Half clamps hold a camera turret's two Ø12 mm rails under an aircraft. With the rail's axis as datum, two M3 screws pass at 9.5 mm on either side, square to the rail. In four places the half closes against a fixed hanger, whose face stops 0.3 mm short of the axis. In four others two halves face each other, and the upper one must bring a flat mounting plate to exactly 8.5 mm above the axis. The turret has to slide along the rails for balance once the screws are loosened. In a hard landing the most heavily loaded hanger position carries about 42 N downward. Exposed to weather; 720 a year.

One shape serves all eight places, so the 720 pieces share one milling program and one drilling jig. Aluminium 6061 is light and strong enough: each screw carries only about 21 N beyond its clamping force.

The height from the rail's axis to the back is 8.5 mm, as the mounting plate demands, and leaves 2.5 mm of metal over the rail. The mating face stops 0.3 mm short of the axis. Facing halves therefore stay 0.6 mm apart, and the screws squeeze the tube before the faces can touch.

The width is 26 mm. It leaves 1.8 mm outside each 3.4 mm hole, matching the 1.8 mm between hole and rail. The piece is 8 mm long along the rail. Its profile is constant through that length, so it is milled from one side. Anodising protects it outdoors.

The model, in CadQuery:

```python
"""Rail clamp."""

import cadquery as cq

CLEAR = {2: 2.4, 2.5: 2.9, 3: 3.4, 4: 4.5}  # clearance holes for metric screws
CLAMP_GAP = 0.3  # each half of a clamp stops this far short of the tube's axis
RAIL_D = 12
RAIL_CLAMP, RAIL_SCREW_X = (26, 8.5, 8), 9.5  # width, height from the axis, thickness


def make_clamp(width, height, thickness, tube, holes):
    """Half a tube clamp; the tube's axis is the origin."""
    body = (
        cq.Workplane("XY")
        .center(0, (height + CLAMP_GAP) / 2)
        .rect(width, height - CLAMP_GAP)
        .extrude(thickness / 2, both=True)
    )
    bore = cq.Workplane("XY").circle(tube / 2).extrude(thickness, both=True)
    screws = cq.Workplane("XZ").pushPoints(holes).circle(CLEAR[3] / 2).extrude(-height)
    return body.cut(bore).cut(screws)


result = make_clamp(*RAIL_CLAMP, RAIL_D, [(RAIL_SCREW_X, 0), (-RAIL_SCREW_X, 0)])
```
